The steering post of a small vehicle consists of two parallel steel cheeks. A long side arm is bolted to the left one and tries to bend it outward. This part makes the two cheeks work together.

Datum: the steering axis, x ahead, y left, z from the floor.

- Cheeks: 8 mm thick and 60 mm wide, from x 235 to 295, with inner faces at y ±26.5. Below z 176 their front edges curve back, to x 291.7 at z 160.
- The arm's flange covers z 172 to 268 and brings 35 N m about the fore-and-aft axis.
- A 16 mm cross pin between the cheeks reaches forward to x 283 at z 230.
- A folding handle sweeps the space above z 340.
- A 5 mm cable climbs between the cheeks. It needs a hold near z 290, by a clip with one M4 screw.
- Powder coated with the post. One per vehicle, 120 a year.

Alone, the left cheek would take 35 N m on a 60 × 8 section lying flat: a modulus of 640 mm³, so 55 MPa and a visible lean of the arm. A plate welded across the front edges turns the two cheeks into a channel.

I cut it by laser from 5 mm S235, 53 mm wide to fill the gap exactly. It lies at x 290 to 295, flush with the cheeks' edges from z 176 up and 7 mm clear of the cross pin. Below z 176 the edges curve back, so the plate stands proud of them, by 3.3 mm at its lower end, and the weld lies in that step. It runs from z 160 to 330, so it starts 12 mm below the arm's flange and ends 62 mm above it, yet stays under the handle's sweep.

One hole, at z 290 and 10 mm right of centre, is tapped M4 for the cable clip. In 5 mm plate that gives seven turns, so no nut is needed in the narrow post. The thread is masked for coating.

The model, in FreeCAD:

```python
"""Steering web."""

import FreeCAD as App
import Part
from FreeCAD import Vector

FRONT = Vector(1, 0, 0)
WALL_T = 5
CHEEK_Y = 26.5
POST_FRONT = 295
POST_WEB_Z = (160, 330)

WEB_CLIP = Vector(POST_FRONT - WALL_T, 0, 290)
CLIP_HOLE = Vector(-2, -10, 0)

# ties the cheeks together across their front edges, level with the side arm
web = Part.makeBox(
    WALL_T,
    2 * CHEEK_Y,
    POST_WEB_Z[1] - POST_WEB_Z[0],
    Vector(POST_FRONT - WALL_T, -CHEEK_Y, POST_WEB_Z[0]),
)
web = web.cut(Part.makeCylinder(4 / 2, 30, WEB_CLIP + CLIP_HOLE, FRONT))

result = web
Part.show(result)
```
